- Tyre for the pedalled front wheel of a child's tricycle. It must not puncture.
- Datum: wheel axis and mid-plane.
- Rim: two halves that close on the tyre from both sides. The seat is 192 mm across and 34 mm wide, between flanges 202 mm across and 2.5 mm thick.
- Rim keys: 16, evenly spaced, 2.5 mm wide and 3.5 mm high, running across the seat.
- Tread diameter: 235 to 245 mm, since it sets the height of the pedals.
- Fork: the crown's underside is 133 mm from the axis and the legs' inner faces 40 mm from mid-plane.
- Load: about 340 N down when the rider sits right at the front, and 15 Nm of drive or braking.
- Paving, grass, sun and wet sand.
- 20,000 a year.

A solid tyre cannot go flat, but solid rubber about 25 mm thick would be heavy. I pour it in polyurethane foam with its own skin.

The tread is 240 mm across and the tyre 43 mm wide, 2 mm past the rim's flange on each side, so the tyre meets a kerb first. It clears the fork by 13 mm above and 18.5 mm beside. The bore is moulded 1 percent under the seat and grips it by stretch.

Drive does not rely on that grip. Sixteen slots in the bore fit over the rim's keys with 0.1 mm of play. At 98 mm from the axis, 15 Nm is about 10 N for each key, which soft foam can take.

The tread is crowned by 5.5 mm, with its shoulders rounded by 3 mm. Its six half-round grooves are only 1.1 mm deep, so the tyre strips from the mould.

The part in CadQuery (millimetres):

```python
"""Front tyre."""

from math import radians, sqrt, tan
import cadquery as cq

FRONT_R = 120
TYRE_W = 43
DRAFT = 0.6
WALL = 2.5
FRONT_SEAT = 96
BEAD = 17
FLANGE = 5
FRONT_STRETCH = 0.01
RIM_KEYS = 16
KEY_H = 3.5
FRONT_CROWN, FRONT_GROOVE, FRONT_GROOVES = 5.5, 2.2, (-17.5, -12.5, -5.5, 5.5, 12.5, 17.5)


def rim_keys(play):  # they key the driven tyre to the rim
    length, width = KEY_H + 1.5, WALL + 2 * play
    narrowing = 2 * BEAD * tan(radians(DRAFT))
    key = (
        cq.Workplane("XY", origin=(0, 0, BEAD))
        .rect(length, width)
        .workplane(offset=-BEAD)
        .rect(length - narrowing, width - narrowing)
        .loft(ruled=True)
        .val()
    )
    return (
        cq.Workplane("XY")
        .polarArray(FRONT_SEAT + KEY_H + play - length / 2, 180 / RIM_KEYS, 360, RIM_KEYS)
        .eachpoint(lambda loc: key.moved(loc))
    )


def tyre(radius, seat, stretch, crown, grooves, groove_d):
    """Solid tyre with grooves round a crowned tread."""
    # It is stretched onto its rim: the bore is at its moulded size, the tread at its fitted one
    w, bore, lip = TYRE_W / 2, seat * (1 - stretch), (seat + FLANGE) * (1 - stretch)
    arc_r = (w * w + crown * crown) / (2 * crown)
    side = [(bore - 0.3, 0), (bore, BEAD), (lip, BEAD), (lip + 0.1, BEAD + WALL), (seat + FLANGE + 3, w), (radius - crown, w)]
    body = (
        cq.Workplane("XZ")
        .polyline(side)
        .threePointArc((radius, 0), (radius - crown, -w))
        .polyline([(x, -z) for x, z in side[-2:0:-1]], includeCurrent=True)
        .close()
        .revolve(360, (0, 0, 0), (0, 1, 0))
        .faces("<Z or >Z")
        .edges(cq.selectors.RadiusNthSelector(-1))
        .fillet(3)
    )
    groove_rings = (
        cq.Workplane("XZ")
        .pushPoints([(radius - arc_r + sqrt(arc_r**2 - z * z), z) for z in grooves])
        .circle(groove_d / 2)
        .revolve(360, (0, 0, 0), (0, 1, 0))
    )
    return body.cut(groove_rings)


keys = rim_keys(0.1)

result = (
    tyre(FRONT_R, FRONT_SEAT, FRONT_STRETCH, FRONT_CROWN, FRONT_GROOVES, FRONT_GROOVE)
    .cut(keys)
    .cut(keys.rotate((0, 0, 0), (1, 0, 0), 180))
)
```
